Two little antennae on the robot's head, purely for character, 240 pieces a year. Children will grab them, so they should bend a bit before they break, and they mustn't have sharp tips.

Each stands square on a dome of 163 mm outside radius, leaning 19.5 degrees from upright. Measure from the dome's surface along the antenna's own axis. The dome has an 8.3 mm hole there. Its formed wall is nominally 2.8 mm, but can be as thin as 1.3 mm. You can reach the inside before the head is closed, and nothing may show outside. Total height above the dome should stay under 90 mm. The finish is the same white paint as the head.

It has to yield in a child's hand, so I use PA12, which is tough and takes paint. Powder printing makes the curved shape without a mould.

The stem stands 76 mm high. It flares to 21 mm across at the foot, narrows to 7.4 mm, and widens again to a flat tip 16.4 mm across with a rounded rim, so there is no point to hurt anyone. A 20 N pull at the tip strains the stem most a little below its narrowest place, 45 mm up, where it is 7.5 mm thick: 20 N x 31 mm on 41 mm³ gives about 15 MPa. PA12 stands about three times that.

The foot's rim is set 0.3 mm low, because the dome falls away by that much at its radius; no gap shows. An 8 mm spigot centres it in the hole. It is only 1.2 mm long, shorter than the thinnest wall, so the screw from inside always clamps the wall and never bottoms on the spigot. Its 5.5 mm head would slip through the hole, so it bears on a steel washer, 16 mm across and 1 mm thick, with a rubber one of the same width and 1.5 mm thick between steel and dome. The 2.3 mm pilot takes a 2.9 mm thread-forming screw, 13 mm long.

The model, in CadQuery:

```python
"""Antenna."""

import cadquery as cq

TAPPING_PILOT = 2.3
ANTENNA_STEM = [(10.5, -0.3), (7.6, 4), (6.2, 13), (4.6, 34), (3.7, 52), (4.8, 61), (7.2, 69), (8.2, 74)]  # radius, height
ANTENNA_H, ANTENNA_SPIGOT_D, ANTENNA_SPIGOT_END = 76, 8, -1.2  # the spigot is shorter than the thinnest wall
ANTENNA_SCREW_L = 13

spigot = ANTENNA_SPIGOT_END
antenna = (
    cq.Workplane("XZ")
    .spline(ANTENNA_STEM)
    .tangentArcPoint((ANTENNA_STEM[-1][0] - 2, ANTENNA_H), relative=False)
    .lineTo(0, ANTENNA_H)
    .lineTo(0, spigot)
    .lineTo(ANTENNA_SPIGOT_D / 2, spigot)
    .lineTo(ANTENNA_SPIGOT_D / 2, 0)
    .close()
    .revolve(360, (0, 0, 0), (0, 1, 0))
)
bore = cq.Workplane("XY", origin=(0, 0, spigot)).circle(TAPPING_PILOT / 2).extrude(ANTENNA_SCREW_L - 1)

result = antenna.cut(bore)
```
